- A bright, rounded ornament at the very end of a small floor toy. Children will grip it and lift or drag the toy by it.
- Datum: middle of the face where it leaves the tail (x = 0, rear positive).
- Opening in the tail's end wall: 7.2 mm wide, from 2.1 mm below to 2.2 mm above the datum. The lower shell is open on top until the upper shell is screwed on.
- Inner face of that wall: x -2.6. Inside there is room 4 mm deep, 12 mm wide and 7 mm high.
- Pull: 90 N rearward for 10 s without coming off.
- It may stand out by up to 25 mm; the floor is 14.5 mm below the datum.
- No points or sharp edges.
- 200,000 a year.

Since the tail shells close round this piece, it can be held by shape alone. A neck 7 x 4 mm passes the wall, and behind it a flange 10 x 6.2 x 1.4 mm can't follow. At 90 N the neck sees 90 / 28 = 3.2 MPa. The flange shears along its sides and bottom, (2 x 4 + 7) x 1.4 = 21 mm², or 4.3 MPa.

Outside are two round lobes, 10.6 mm thick, splayed 18° each way so that they read as a heart. They end 12.7 mm behind the wall.

Solid lobes of that thickness would sink and cool slowly, so each is cored from below by a pocket 8.6 x 4.6 mm. That leaves about 3 mm of roof and side wall, 2.6 mm between the pockets and 1.8 mm toward the tail, and the pockets face the floor. The neck would shear out of that 1.8 mm wall over 2 x (7 + 4) x 1.8 = 40 mm², or at 2.3 MPa. Left bare, the pockets' mouths would have edges of about 60° where children grip, and the brief allows no sharp ones. So they are rounded to 0.5 mm. The piece is ABS, injection moulded in a plain two-part mould. The gate is on the flange, where its mark disappears into the tail.

The model, in CadQuery:

```python
"""Tail tip. Two lobes; the origin is the middle of their root."""

import math
import cadquery as cq

LOBE_X, LOBE_Y, LOBE_R, LOBE_ROOT_R, LOBE_SPLAY = 7.4, 4.7, 5.3, 4.3, 18
TIP_NECK = (2.8, 7, 4)  # length, width, height
TIP_FLANGE = (1.4, 10, 6.2)
LOBE_POCKET_X, LOBE_POCKET_W, LOBE_POCKET_L, LOBE_POCKET_TOP = -1.5, 4.6, 8.6, 2.4  # the lobes are cored from below
LOBE_MOUTH_R = 0.5  # rounds the pockets' mouths, where children grip


def polar(radius, angle, about=(0, 0)):
    return about[0] + radius * math.cos(math.radians(angle)), about[1] + radius * math.sin(math.radians(angle))


def lobe_plane(side, z=0):
    return cq.Plane((LOBE_X, side * LOBE_Y, z), (*polar(1, side * LOBE_SPLAY), 0), (0, 0, 1))


def lobe_pocket(side):
    return (
        cq.Workplane(lobe_plane(side, -LOBE_R))
        .center(LOBE_POCKET_X, 0)
        .slot2D(LOBE_POCKET_L, LOBE_POCKET_W)
        .extrude(LOBE_R + LOBE_POCKET_TOP, taper=1)
        .edges(">Z")
        .fillet(1)
    )


def lobe(side):
    flank = math.degrees(math.atan2(LOBE_R - LOBE_ROOT_R, LOBE_X))
    cap_end = polar(LOBE_R, 90 + flank)
    return (
        cq.Workplane(lobe_plane(side))
        .moveTo(LOBE_R, 0)
        .threePointArc(polar(LOBE_R, (90 + flank) / 2), cap_end)
        .lineTo(*polar(LOBE_X + 2, 180 + flank, cap_end))
        .lineTo(-LOBE_X - 2, 0)
        .close()
        .revolve(360, (0, 0, 0), (1, 0, 0))
    )


tip = (
    lobe(-1)
    .union(lobe(1))
    .intersect(cq.Workplane("XY").box(30, 40, 30, centered=(False, True, True)))
    .cut(lobe_pocket(-1))
    .cut(lobe_pocket(1))
)
tip = (
    tip.edges()
    .filter(lambda e: e.BoundingBox().zmax < -3.5)  # only the mouths lie wholly so low
    .fillet(LOBE_MOUTH_R)
)
tip = tip.union(cq.Workplane("XY").box(*TIP_NECK).translate((-TIP_NECK[0] / 2, 0, 0)))
tip = tip.union(cq.Workplane("XY").box(*TIP_FLANGE).translate((-TIP_NECK[0] - TIP_FLANGE[0] / 2, 0, 0)))

result = tip
```
